One finger, with at most 35 N, must free a tube block from its shaken plate by pressing this lever forward; let go, it must catch again by itself and pull the block down. It turns 18° on a 3 mm pin across a 25 mm wide bay, whose rear wall starts 9.5 mm behind the pin with its top 2.5 mm above it, and passes a 20 mm wide window; two fixed studs stand 3 mm ahead of the pin and 5.5 mm to each side, with 4.5 mm necks and 9.6 mm heads whose undersides slope at 32° from 7.9 to 6.3 mm below the pin. Two springs of 4.05 N/mm, 23.5 mm long when free and 5 mm wide inside, push rearward 7 mm above the pin, 4.3 mm to each side, from seats 13 mm ahead of it; we need 2,000 a year, for 0 to 105 °C and wiping with ethanol.

The lever needs a nose, spring seats, a pivot and a finger tip in one piece, which moulding gives at 2,000 a year. Glass-filled PA6 stays stiff beside the hot block.

**Nose.** Its upper face slopes at 32° like the stud heads, so the springs wedge it under them and draw the block down. The steep front lets it ride over the heads when the block is swung down. At 18° it clears them by 0.9 mm.

**Force.** The spring seats lie 5 mm behind the pin. Fully pressed, both springs are 7.9 mm shorter and give 64 N. Levers of 8.2 and 19.7 mm make that 64 × 8.2 / 19.7 = 27 N at the tip, before friction.

**Strength.** The tip's arm is 18 mm wide and 2.5 mm thick. At 35 N it sees 35 × 8 / (18 × 2.5² / 6) = 15 MPa.

Hubs of 24.4 mm centre the lever in its bay. Tapered spigots hold the springs. A lug behind meets the bay's wall after 5° of overtravel when the block is off its studs.

The part in FreeCAD (millimetres):

```python
"""Release handle. About its pivot, which runs along z; x points to the rear and y up."""

import math
import FreeCAD as App
import Part
from FreeCAD import Vector

BAY_W = 25
PIVOT_D = 3
PIVOT_HUB = 6.2
HANDLE_W = 18
SEAT_Y, SEAT_Z = 5, 7  # the spring's seat, from the pivot
HANDLE = [(0.5, -7.1), (1.4, -10), (2.6, -11.4), (6.3, -11.4), (6.3, -2), (8.5, 1.5), (8.5, 3.5), (11.5, 3.5), (11.5, 5.2), (8.7, 6.6),
          (8.7, 8.8), (13.9, 15.2), (12, 16.8), (7, 10.7), (SEAT_Y, 10.5), (SEAT_Y, 3.2), (2.2, 1.5), (2.2, -1.5), (3.4, -2.7), (3.4, -5.3)]
SPRING_X = 4.3
Z = Vector(0, 0, 1)


def tan(angle):
    return math.tan(math.radians(angle))


def rod(d, start, end, draft):
    """A round boss or hole, d across at start, that narrows toward end."""
    axis = end - start
    return Part.makeCone(d / 2, d / 2 - axis.Length * tan(draft), axis.Length, start, axis)


def drafted(points, height, draft, rounded, radius):
    """A prism on a counterclockwise outline that narrows upward, with some corners rounded.
    Its inside corners open into cones."""
    inset = height * tan(draft)
    up = Z * height
    corners, faces, base, rim = [], [], [], []
    for i, point in enumerate(points):
        before, at, after = [Vector(*q, 0) for q in (points[i - 1], point, points[(i + 1) % len(points)])]
        u1, u2 = (at - before).normalize(), (after - at).normalize()
        n1, n2 = Vector(-u1.y, u1.x, 0), Vector(-u2.y, u2.x, 0)  # into the outline
        turn = math.degrees(math.atan2(u1.cross(u2).z, u1.dot(u2)))
        r = radius if point in rounded else 0
        start, end = at - u1 * (r * tan(turn / 2)), at + u2 * (r * tan(turn / 2))
        if r or turn < 0:
            centre = start + n1 * r
            start_top, end_top = start + n1 * inset + up, end + n2 * inset + up
            faces.append(Part.makeLine(start, start_top).revolve(centre, Z, turn))
            rim.append(Part.Vertex(start_top).revolve(centre, Z, turn))
            if r:
                base.append(Part.Vertex(start).revolve(centre, Z, turn))
        else:
            start_top = end_top = at + (n1 + n2) * (inset / (1 + n1.dot(n2))) + up
        corners.append((start, start_top, end, end_top))

    for i, (b, b_top, _, _) in enumerate(corners):
        _, _, a, a_top = corners[i - 1]
        faces.append(Part.Face(Part.makePolygon([a, b, b_top, a_top, a])))
        base.append(Part.makeLine(a, b))
        rim.append(Part.makeLine(a_top, b_top))
    for edges in (base, rim):
        faces.append(Part.Face(Part.Wire(Part.sortEdges(edges)[0])))
    return Part.makeSolid(Part.makeShell(faces))


tip = sorted(HANDLE, key=lambda q: q[1])[-2:]
handle = drafted(HANDLE, HANDLE_W / 2, 0.6, tip, 1)
hub = rod(PIVOT_HUB, Vector(0, 0, 0), Vector(0, 0, BAY_W / 2 - 0.3), 1)
spigot = rod(4.6, Vector(SEAT_Y + 1, SEAT_Z, SPRING_X), Vector(SEAT_Y - 1.5, SEAT_Z, SPRING_X), 10)  # spigot for the spring
bore = rod(PIVOT_D + 0.4, Vector(0, 0, BAY_W / 2), Vector(0, 0, 0), 0.55)

half = handle.fuse(hub).fuse(spigot).cut(bore)
result = half.fuse(half.mirror(Vector(0, 0, 0), Z)).removeSplitter()
Part.show(result)
```
